Between a lid's ceiling and the filter below it, this piece carries the clamping force, 290 N, evenly onto a foam gasket 305 mm square outside and 289 mm inside. Taking the filter's top face as datum, the squeezed gasket ends at 3.4 mm and the ceiling is at 50.8 mm; a loose pad 275 mm square stands up to 5 mm, and the lid is 323.6 mm square inside. Dirty air enters through a 98 mm hole in the middle of the ceiling, so powder must find no ledge and must not get round the piece. Yearly need: 500.

An upright collar gives powder no shelf, where a sloping or stepped frame would. It is 50.8 − 3.4 = 47.4 mm high and 282 mm square, so its inside clears the pad by 2 mm a side.

Its lower edge turns out into a brim 312 mm square, which covers the gasket with 3.5 mm to spare. Each side takes about 73 N, 7.5 mm out from the collar: 73 × 7.5 / (282 × 1.2² / 6) = 8 MPa. Corner lugs reach 322.6 mm and centre the frame in the lid.

At the top, a 16 mm inward flange round a 250 mm opening lies on the ceiling for spot welds, with sealant along its edge. The piece is 1.2 mm DC01, laser cut, folded, welded at the corners and dressed flat where it meets the foam.

The part in FreeCAD (millimetres):

```python
"""Pressure frame. An upright collar under the lid's top, with no ledge for powder; its brim presses the gasket, and corner lugs centre it.

Drawn upside down: z = 0 is the face on the lid's ceiling, and the brim meets the foam at z = 47.4.
LID_EDGE and FILTER_TOP are heights above the cabinet's bottom edge.
"""

import math

import FreeCAD as App
import Part
from FreeCAD import Vector

SKIN = 1.2
CORNER_GAP = 0.2  # a folded pan keeps this gap and a corner relief, which weld or sealant closes
LID = 326
LID_H = 87
LID_EDGE = 365  # the latched height; undone, the gaskets lift the lid by 3
SQUEEZED = 3.4
FILTER_TOP = 400
COLLAR, COLLAR_BRIM, COLLAR_LUG, COLLAR_OPENING = 282, 312, 18, 250  # the pressure frame
LID_TOP = LID_EDGE + LID_H
COLLAR_H = LID_TOP - SKIN - FILTER_TOP - SQUEEZED

t, lugs = SKIN, LID - 2 * SKIN - 1
half = COLLAR / 2
flat, wall = COLLAR - 4 * t, COLLAR_H - 4 * t


def line(x1, z1, x2, z2):
    return Part.LineSegment(Vector(x1, -flat / 2, z1), Vector(x2, -flat / 2, z2)).toShape()


def bend(x, z, dx, dz):
    """Quarter arc about (x, z), from (x + dx, z) to (x, z + dz)."""
    k = math.sqrt(0.5)
    return Part.Arc(
        Vector(x + dx, -flat / 2, z),
        Vector(x + k * dx, -flat / 2, z + k * dz),
        Vector(x, -flat / 2, z + dz),
    ).toShape()


def plate(length, width, x=0, y=0, z=0):
    """Sheet of thickness t, centred on (x, y), with its underside at z."""
    return Part.makeBox(length, width, t, Vector(x - length / 2, y - width / 2, z))


def round_corners(shape, radius):
    upright = [e for e in shape.Edges if abs(e.tangentAt(e.FirstParameter).z) > 0.9]
    return shape.makeFillet(radius, upright)


# One side: half the floor, the wall folded up and its top edge folded out
profile = Part.Wire([
    line(half + 2 * t, COLLAR_H - t, half + t, COLLAR_H - t),
    bend(half + t, COLLAR_H - 2 * t, -t, t),
    line(half, COLLAR_H - 2 * t, half, 2 * t),
    bend(half - 2 * t, 2 * t, 2 * t, -2 * t),
    line(half - 2 * t, 0, 0, 0),
    line(0, 0, 0, t),
    line(0, t, half - 2 * t, t),
    bend(half - 2 * t, 2 * t, t, -t),
    line(half - t, 2 * t, half - t, COLLAR_H - 2 * t),
    bend(half + t, COLLAR_H - 2 * t, -2 * t, 2 * t),
    line(half + t, COLLAR_H, half + 2 * t, COLLAR_H),
    line(half + 2 * t, COLLAR_H, half + 2 * t, COLLAR_H - t),
])
side = Part.Face(profile).extrude(Vector(0, flat, 0))

# The wall reaches past its folds, up to the corner gap
wall_width = flat + 2 * (t - CORNER_GAP)
side = side.fuse(
    Part.makeBox(t, wall_width, wall, Vector(half - t, -wall_width / 2, 2 * t))
).removeSplitter()

frame = side
for angle in (90, 180, 270):
    frame = frame.fuse(side.rotated(Vector(0, 0, 0), Vector(0, 0, 1), angle))
frame = frame.removeSplitter()

# Brim with its corner lugs
top = COLLAR_H - t
lug_pos = (lugs - COLLAR_LUG) / 2
corner_lugs = [
    round_corners(plate(COLLAR_LUG, COLLAR_LUG, x, y, top), 2)
    for x in (-lug_pos, lug_pos)
    for y in (-lug_pos, lug_pos)
]
brim = plate(COLLAR_BRIM, COLLAR_BRIM, z=top).multiFuse(corner_lugs)
brim = brim.cut(plate(COLLAR + 2 * t, COLLAR + 2 * t, z=top))
# the brim's four joints are welded and dressed flat
joint = (COLLAR + 2 * t - CORNER_GAP) / 2
for y in (-joint, joint):
    brim = brim.cut(plate(lugs, CORNER_GAP, 0, y, top))

opening = round_corners(plate(COLLAR_OPENING, COLLAR_OPENING), 10)

result = frame.fuse(brim).cut(opening).removeSplitter()
Part.show(result)
```
